Two end walls close the sides of a wooden tea box, so 40,000 a year are wanted. Each fills the 152 mm between the front and back, and is 157 mm high. Measure down from its rim.

Front and back have upright grooves, 3 mm deep and 3.2 mm wide. Each groove begins 0.2 mm inside this wall's inner face and reaches 3 mm outward from it. The grooves start 4 mm below the rim with a round end. Only a plain seam may show at the rim, and at the foot the lowest 6.5 mm in front is a plain sill without a groove. From 79 mm down to this sill, the front's groove is in a post, whose grain is upright.

Inside, two 4 mm panels enter by 2.5 mm, with undersides 69 and 154.5 mm down. A 3 mm divider enters equally far at mid-depth, above the upper panel. Tea and loaded drawers weigh about 14 N, shared by all the walls. Indoor humidity swings between 30 and 70 %.

Both edges need something to enter the neighbours' grooves without being seen. I leave a tongue on each edge of a 6.5 mm spruce board, 3 mm thick, 2.5 mm long and flush with the inner face. It stops 8 mm from rim and foot, so it clears the groove's round end above and the sill below. The 0.5 mm left at its tip lets the shoulders close tight.

The tongues are routed from the outer face, with 1.5 mm radii in the corners where they meet the edge. The board is then turned over for the inner grooves. These are 3 mm deep and 0.2 mm wider than the panels and the divider. The panel grooves run the full width of the board, and the upper one passes through the tongues too, so the floor's corners find room.

The grain runs from front to back, so the wall's height changes with that of its neighbours when their grain is also level. That of the front post is not. Over its 71.5 mm the wall would move by 0.8 to 1.5 mm between 30 and 70 % humidity (7 points of moisture at 0.15 to 0.3 % each), and the glue holds this back. Joints this short are commonly glued across the grain, but a split would start here, so glue up near 50 %, which about halves the movement either way.

The model, in OpenSCAD:

```openscad
// End wall.

$fn = 96;

DEPTH = 165;
CASE_H = 157;
BOARD = 6.5;  // one planed thickness for walls, posts, sill and drawers
FIT = 0.2;  // room for glue across grooves and slots
END_PLAY = 0.5;  // at sawn ends that are hidden, so that the shoulders close first
GROOVE_DEPTH = 3;
TONGUE_T = GROOVE_DEPTH;  // thickness of the corner tongues
TONGUE_DROP = 8;  // the corner tongues stop this far from rim and foot
CORNER_R = 1.5;  // at the ends of a corner tongue
PANEL_T = 4;  // plywood of floor and base
CELL_DEPTH = 65;
PLY_T = 3;  // plywood of dividers and drawer bottoms
INNER_D = DEPTH - 2 * BOARD;
ENGAGE = GROOVE_DEPTH - END_PLAY;  // how far tongues and panels enter their grooves
GROOVE_W = PLY_T + FIT;
PANEL_GROOVE_W = PANEL_T + FIT;
FLOOR_Z = CASE_H - CELL_DEPTH - PANEL_T;
BASE_Z = BOARD - PANEL_T;
FLOOR_GROOVE_Y = FLOOR_Z + PANEL_GROOVE_W / 2 - CASE_H;  // walls are measured from the rim
BASE_GROOVE_Y = BASE_Z + PANEL_GROOVE_W / 2 - CASE_H;
EPS = 0.01;

module board() {
    translate([-INNER_D / 2, -CASE_H])
        square([INNER_D, CASE_H]);
}

module tongues() {
    offset(r = -CORNER_R) offset(delta = CORNER_R) {
        board();
        translate([-INNER_D / 2 - ENGAGE, TONGUE_DROP - CASE_H])
            square([INNER_D + 2 * ENGAGE, CASE_H - 2 * TONGUE_DROP]);
    }
}

// grooves for floor, base and long divider
module grooves() {
    for (y = [FLOOR_GROOVE_Y, BASE_GROOVE_Y])
        translate([0, y])
            square([DEPTH, PANEL_GROOVE_W], center = true);
    translate([-GROOVE_W / 2, FLOOR_GROOVE_Y])
        square([GROOVE_W, -FLOOR_GROOVE_Y + EPS]);
}

module wall() {
    linear_extrude(BOARD - TONGUE_T)
        board();
    // the grooves are as deep as the tongues are thick
    translate([0, 0, BOARD - TONGUE_T])
        linear_extrude(TONGUE_T)
            difference() {
                tongues();
                grooves();
            }
}

wall();
```
